- Softens the touch when a robot's elbow reaches its end stop, where a cast lug swings against a fixed steel pin.
- The pin is 22 mm thick and stands 29 mm out of a flat face, up to a head 24 mm across. The buffer stays on it without any other holder.
- Measured from that face, the lug reaches from 13 to 37 mm, so it faces the last 16 mm below the head and the head itself, which is 4 mm thick.
- Beside the pin, the round flange of the elbow's reducer rises 20 mm from the same face. Its edge is 18 mm from the pin's axis.
- At the end of normal travel the lug's flat is still 21.8 mm from the pin's axis, and nothing may touch there.
- The drive can press with 4,000 N m at 138 mm radius, 29 kN. The pin can carry this.
- Oil mist, weld spatter, 0 to 45 °C.
- Two per robot, 1,200 a year, renewed after a crash.

At 29 kN over 22 × 16 mm the pressure is 82 MPa, more than an elastomer can hold back. The pin therefore does the stopping, with its head, which stands 1 mm proud all round, and the buffer only takes the knock out of a slow touch.

That allows a plain sleeve, sawn from urethane tube with no mould: 22 mm bore, 34 mm outside, 29 mm long. The wall is 6 mm. Its 17 mm radius leaves 1 mm to the reducer's flange, and nearly 5 mm to the lug at the end of normal travel, so it does not rub in daily work.

The length fills the space between face and head. TPU stretches enough to be pushed over the 24 mm head, which then keeps it on. A damaged sleeve can be cut off and replaced without pulling the pin.

The model, in CadQuery:

```python
"""Elbow buffer."""

import cadquery as cq

BUFFER_LENGTH = 29
ELBOW_BUFFER = (22, 34, BUFFER_LENGTH)


def make_ring(bore, outside, width):
    return cq.Workplane("XY").circle(outside / 2).circle(bore / 2).extrude(width)


result = make_ring(*ELBOW_BUFFER)
```
